Design the wall between the foam-filled stern of a sailing drone and its equipment bay. It also carries part of the steering gear.

Datum: centreline, on the hull's inner floor; sizes are (out, up) in mm.

- Hull inside, ASA: flat to (74.5, 0), then a curve with its control point at (165.5, 0), to (194.8, 186.5).
- Deck, which lifts off: underside from (195, 189) to (140, 242), and flat at 242 between. The wall should support it if it sags.
- Cables pass on the centreline at 211.5, in a grommet for a 30 mm hole.
- The stern's foam is poured against the back of the wall, up to 175.5.
- A junction box on the port side takes two M4 bolts, at 46 and 110 out and 209.5 up.
- A PVC block, 100 wide and 20 high with its top at 130, is bonded to the front. It pushes sideways with up to 360 N.
- Dark and damp, -15 to 45 °C.
- 8 a year.

No sunlight reaches this wall, so it doesn't need a weatherproof plastic: ABS sheet bonds well and routes cleanly. All its features are cut through, so one set-up makes it.

It is 4 mm thick. The steering block's 360 N acts in the plane of the sheet, where it is stiff, and over the block's 100 x 20 mm bond it is only 0.18 MPa.

The edge follows the hull's section 0.3 mm inside it in width, which leaves room for adhesive. The top stops about 0.5 mm under the deck's flat middle, and up to about 2 mm inside its slopes: the lid closes freely, and its flat rests on the wall when it is pressed down.

Beside the 30 mm grommet hole there are two 4.5 mm holes for the junction box. There are no openings lower down, so the poured foam can't run into the bay.

The part in FreeCAD (millimetres):

```python
"""Aft bulkhead, drawn where it stands in the boat.

x runs forward from the stern, y to port, z up from the keel's foot; the brief's datum, on the hull's inner floor, is at z = FLOOR = 468.5.
"""

import math
import FreeCAD as App
import Part
from FreeCAD import Vector

HALF_BEAM = 260
QUARTER_X, QUARTER_R = 560, 1430  # the arc from the transom to the parallel body
SHOULDER_X, SHOULDER_R, ENTRY = 1220, 900, 20  # the arc from the parallel body to the straight bow lines, and their angle
FLANGE = 30
BOTTOM, SHEER = 465, 655
HULL_WALL = 3.5
FLOOR = BOTTOM + HULL_WALL
RUN_X, RUN_SLOPE, RUN_EASE = 260, 0.58, 40  # the bottom rises aft of RUN_X
BILGE_SHARE, FLAT_SHARE, LEAST_FLARE = 0.87, 0.45, 4  # the turn of the bilge
DECK_WALL = 3.5
LAND_T = 2.5
DECK_SEAT = SHEER + LAND_T
DECK_TOP = 714
DECK_UNDER = DECK_TOP - DECK_WALL
TOP_INSET = 85
CROWN_GAP = 0.5
BULKHEAD_T = 4
AFT_BULKHEAD_X = 264
GROMMET_HOLE = 30
RUN_Z = 680
AFT_GROMMET = (0, RUN_Z)
LIMBER_D = 10
JUNCTION, JUNCTION_AT = (50, 34, 20), (78, 678)  # on the aft bulkhead's fore face
CLEAR = {3: 3.4, 4: 4.5, 5: 5.5, 8: 8.5, 10: 11, 12: 12.5, 20: 20.5}  # clearance holes
SIDES = (1, -1)  # port, starboard


def sind(angle):
    return math.sin(math.radians(angle))


def cosd(angle):
    return math.cos(math.radians(angle))


def tand(angle):
    return math.tan(math.radians(angle))


def half_breadth(x, inset=0):
    """Half the boat's width at x, on a line that runs inset inside the flange's edge."""
    if x < QUARTER_X:
        return HALF_BEAM - QUARTER_R + math.sqrt((QUARTER_R - inset) ** 2 - (QUARTER_X - x) ** 2)
    run, radius = max(x - SHOULDER_X, 0), SHOULDER_R - inset
    if run < radius * sind(ENTRY):
        return HALF_BEAM - SHOULDER_R + math.sqrt(radius ** 2 - run ** 2)
    return HALF_BEAM - SHOULDER_R + radius * cosd(ENTRY) - (run - radius * sind(ENTRY)) * tand(ENTRY)


def hull_frame(x):
    """(y, z) of the edge of the flat bottom, the corner that the bilge rounds, and the sheer, inside the hull."""
    sheer = half_breadth(x, FLANGE + HULL_WALL)
    low = FLOOR + RUN_SLOPE * (math.hypot(max(RUN_X - x, 0), RUN_EASE) - RUN_EASE)
    corner = BILGE_SHARE * sheer - LEAST_FLARE
    return (FLAT_SHARE * corner, low), (corner, low), (sheer, SHEER)


def bezier(*poles):
    curve = Part.BezierCurve()
    curve.setPoles(list(poles))
    return curve.toShape()


def frame_outline(x, crown):
    """The room inside the hull at x, as (y, z); crown carries it on from the sheer toward the centre line."""
    bilge = [(y - 0.3, z) for y, z in hull_frame(x)]
    flat, corner, sheer = [Vector(0, y, z) for y, z in bilge]
    flat_s, corner_s, sheer_s = [Vector(0, -y, z) for y, z in bilge]
    top = [Vector(0, y, z) for y, z in crown] + [Vector(0, -y, z) for y, z in reversed(crown)]
    edges = [Part.LineSegment(flat_s, flat).toShape(), bezier(flat, corner, sheer)]
    edges += Part.makePolygon([sheer, *top, sheer_s]).Edges
    edges.append(bezier(sheer_s, corner_s, flat_s))
    return Part.Face(Part.Wire(edges))


def under_deck(x):
    return [(half_breadth(x, FLANGE + HULL_WALL) - 0.3, DECK_SEAT), (half_breadth(x, TOP_INSET + 4), DECK_UNDER - CROWN_GAP)]


def junction_bolts():
    y, z = JUNCTION_AT
    return [(y + s * (JUNCTION[0] + 14) / 2, z) for s in SIDES]


x = AFT_BULKHEAD_X
grommets = [AFT_GROMMET]
bolts = junction_bolts()
limbers = ()

narrow = min(x, x + BULKHEAD_T, key=half_breadth)
outline = frame_outline(narrow, under_deck(narrow)).translated(Vector(x, 0, 0))
plate = outline.extrude(Vector(BULKHEAD_T, 0, 0))
for places, diameter in ((grommets, GROMMET_HOLE), (bolts, CLEAR[4]), (limbers, LIMBER_D)):
    for y, z in places:
        plate = plate.cut(Part.makeCylinder(diameter / 2, BULKHEAD_T + 2, Vector(x - 1, y, z), Vector(1, 0, 0)))

result = plate
Part.show(result)
```
